A rack of wafer frames is carried in one hand by two handles that lean together over its middle and fold flat outwards. Design one that serves on either side. Sizes in mm from its pivot axis.
- Pivot: 3 mm pins across two channels, each 10 wide, centres 90 apart. The channel floor is 4 below the axis, with a 9.5 hole under each pivot.
- The other handle's axis is 120 away.
- Folded: a bar between the legs ends 77.5 out, and screw blocks begin 110.5 out. Nothing may rise more than 6 above the axis.
- Raised: at least 50 finger room over the tray, whose top is 5 above the axis.
- Load: 150 N upwards per handle.
- Bare hands and gloves; wiped with alcohol.

A bent rod needs no tooling beyond a standard former and has no edges for a glove, so this is a U of 8 mm 304 rod, polished. The legs are 90 mm apart on centre, with 1 mm of air on either side in their channels.

From pivot to grip is 90 mm. Leaning until the two grips touch, the grip's centre rises √(90² − 56²) = 70 mm, which leaves 61 mm for fingers. Folded, the grip lies between the bar's end and the screw blocks, and the rod's top is 4 mm above the axis.

The lean raises 150 N to 192 N along the legs. Even as a point load on a 90 mm span that is 86 MPa in the grip, well under yield. Eyes of 3.5 mm turn freely on the pins and leave 2.25 mm of rod on each side. The ends run 4.5 mm past the axis and are chamfered 1 mm, so they turn within the floor holes.

The part in OpenSCAD (millimetres):

```openscad
// Handle. The right handle, folded; origin on its pins' axis.

$fn = 96;

ROD_D = 8;
HANDLE_L = 90;
HANDLE_W = 90;
HANDLE_R = 10;
HANDLE_TAIL = 4.5;
HANDLE_CHAMFER = 1;
HANDLE_HOLE = 3.5;

half = HANDLE_W / 2;
eps = 0.01;

// Straight side along x, with its free end chamfered
module leg() {
    r = ROD_D / 2;
    length = HANDLE_TAIL + HANDLE_L - HANDLE_R + eps;
    translate([-HANDLE_TAIL, half, 0])
        rotate([0, 90, 0])
            rotate_extrude()
                polygon([
                    [0, 0],
                    [r - HANDLE_CHAMFER, 0],
                    [r, HANDLE_CHAMFER],
                    [r, length],
                    [0, length]
                ]);
}

module bend() {
    translate([HANDLE_L - HANDLE_R, half - HANDLE_R, 0])
        rotate_extrude(angle = 90)
            translate([HANDLE_R, 0])
                circle(d = ROD_D);
}

module grip() {
    translate([HANDLE_L, 0, 0])
        rotate([90, 0, 0])
            cylinder(d = ROD_D, h = HANDLE_W - 2 * HANDLE_R + 2 * eps, center = true);
}

module handle() {
    difference() {
        union() {
            grip();
            for (side = [0, 1])
                mirror([0, side, 0]) {
                    leg();
                    bend();
                }
        }
        // Pin holes through both legs
        rotate([90, 0, 0])
            cylinder(d = HANDLE_HOLE, h = HANDLE_W + ROD_D + 2, center = true);
    }
}

handle();
```
